The deck of a 2 t lifting carrier is a welded steel grid under 6 mm plates, and this is one of the four members that run its whole length, two on each side of the vehicle. From a datum at mid-length on the top face, the rims that close the deck lie at ±746 mm, the lifting jacks carry the grid at ±350 mm through 140 mm pads against the member's side, and M6 screws hold the plates at ±440 mm, 15 mm off the centreline. The heaviest foot of the load presses with 6.9 kN at 650 mm, 90 mm outboard of the outer member, and cross members spread it; fixed parts lie 45 mm below the plates when the deck is down, the finished grid is coated, and 160 are needed a year.

What counts here is bending strength in little height. The foot stands 300 mm beyond the jack, so a pair of members must bear 6.9 x 0.3 = 2.1 kNm.

A 60 x 40 x 3 hollow section in S355 gives 6.7 cm³, hence 154 MPa each when two share, and about 310 if one were left alone, still under the 355 MPa yield. The foot's offset adds to that in the outer one, so a strain test has to settle it. Laid flat, it is 40 mm high and keeps 5 mm over the parts below. The closed section also resists twist from feet that stand beside it, and gives flat sides to weld pads and cross members to.

It stays in one piece from rim to rim, 1,492 mm long, because a joint near the jacks would lie where the bending is greatest. Making it is a saw cut at each end.

The two M6 threads are tapped in the 3 mm top wall after welding. Where no plate screw uses them, they vent the tube during coating.

The part in FreeCAD (millimetres):

```python
"""Long rib. The origin is the middle of the section at mid-length, so the top face lies at z = 20."""

import FreeCAD as App
import Part
from FreeCAD import Vector

LENGTH = 1500
DECK_RIM_T = 4
OUTER_SCREW = (375, 440)
JACK_X = 260
RIB_W = 60
RIB_H = 40
RIB_WALL = 3
DECK_PAD_W = 140
RIB_SPREAD = (DECK_PAD_W + RIB_W) / 2
LONG_RIBS_X = (-JACK_X - RIB_SPREAD, -JACK_X + RIB_SPREAD, JACK_X - RIB_SPREAD, JACK_X + RIB_SPREAD)  # unbroken from rim to rim, on both sides of the jacks
LONG_RIB_L = LENGTH - 2 * DECK_RIM_T
SIDES = (1, -1)


def bore(shape, d, z0, z1, at=((0, 0),)):
    return shape.cut([Part.makeCylinder(d / 2, z1 - z0, Vector(x, y, z0)) for x, y in at])


def rounded_bar(w, h, r, length):
    bar = Part.makeBox(length, w, h, Vector(-length / 2, -w / 2, -h / 2))
    return bar.makeFillet(r, [e for e in bar.Edges if e.BoundBox.XLength > length / 2])


def box_beam(w, h, wall, length):
    """A hollow section along x, w across and h high."""
    outer = rounded_bar(w, h, 2 * wall, length)
    inner = rounded_bar(w - 2 * wall, h - 2 * wall, wall, length)
    return outer.cut(inner)


LONG_RIB_HOLES = [(u * OUTER_SCREW[1], OUTER_SCREW[0] - LONG_RIBS_X[-1]) for u in SIDES]
length = LONG_RIB_L
holes = LONG_RIB_HOLES

rib = box_beam(RIB_W, RIB_H, RIB_WALL, length)
rib = bore(rib, 6, RIB_H / 2 - RIB_WALL, RIB_H / 2, holes)

result = rib
Part.show(result)
```
